A valve's switch box stands on this bracket above the actuator, with the position pointer turning beneath it.

Heights are from the bracket's top face, the rest from the shaft's axis.
- Switch box: sits on top, four M5 threads on a 42 mm circle at 45°; about 1 kg.
- Box shaft: 12 mm, with an 18.5 mm clip just under the box, down to −1.2 mm.
- Two upright feet on the actuator: inner faces 27 mm either side of the axis, 48 mm long, 5.5 mm holes at ±17 mm, 12 mm down.
- Pointer disc: 42 mm diameter, top 15 mm down; its two pointers face the sides without feet when the valve is shut, and must be seen there.
- Actuator top: 35 mm down.
- The side screws are driven from outside, where nobody can hold a nut.
- Damp rooms. 3,000 a year.

Since the pointer is read from two opposite sides, the bracket is a channel open on those sides: a top plate with a leg down each of the others. Laser-cut 2 mm S235 with two bends does it without special tooling. Bare, it would rust in damp rooms, so it is painted once the clinch nuts are in, with their threads masked.

It is 54 mm wide outside, to fit between the feet, and 48 mm long like them. The legs are 19 mm high and end 16 mm above the actuator. Their inner faces are 25 mm from the axis, 4 mm clear of the pointer disc.

The side holes are 6.4 mm, for clinch nuts pressed in from inside, so that the screws need no second hand. They sit 12 mm down, clear of both the bend and the leg's edge.

The middle hole is 22 mm: the shaft's 18.5 mm clip turns within the sheet's thickness. Four 5.5 mm holes take the box's bolts from below.

The model, in OpenSCAD:

```openscad
// Box bracket.

$fn = 96;
eps = 0.01;

PIPE_Z = 108;
NECK_H = 168;
HALF_H = 66;
BASE_Z = PIPE_Z + NECK_H;
TOP_Z = BASE_Z + 2 * HALF_H;
BOX_Z = TOP_Z + 35;
BOX_PCD = 42;
SHEET_T = 2;
BRACKET_Y = 24;
LEG_X = 27;
LEG_H = 19;
SIDE_Y = 17;
SIDE_Z = 23;

CLINCH_HOLE = 6.4;
SHAFT_CLEAR = 22;

// A filled arch down to the given height, with radius r about the bend centres.
module arch(r, bottom) {
    bend_x = LEG_X - 2 * SHEET_T;
    hull()
        for (s = [1, -1]) {
            translate([s * bend_x, -2 * SHEET_T]) circle(r);
            translate([s * bend_x - r, bottom]) square([2 * r, 1]);
        }
}

// Sheet bent at an inside radius of one thickness.
module bent() {
    rotate([90, 0, 0])
        linear_extrude(2 * BRACKET_Y, center = true)
            difference() {
                arch(2 * SHEET_T, -LEG_H);
                arch(SHEET_T, -LEG_H - eps);
            }
}

// A hole down through the top of the bracket.
module top_hole(d) {
    translate([0, 0, -SHEET_T - eps])
        cylinder(d = d, h = SHEET_T + 2 * eps);
}

difference() {
    bent();

    top_hole(SHAFT_CLEAR);

    for (angle = [45 : 90 : 315])
        rotate(angle)
            translate([BOX_PCD / 2, 0, 0])
                top_hole(5.5);

    // Clinch holes through both legs
    for (s = [1, -1])
        translate([0, s * SIDE_Y, TOP_Z + SIDE_Z - BOX_Z])
            rotate([0, 90, 0])
                cylinder(d = CLINCH_HOLE, h = 2 * LEG_X + 2 * eps, center = true);
}
```
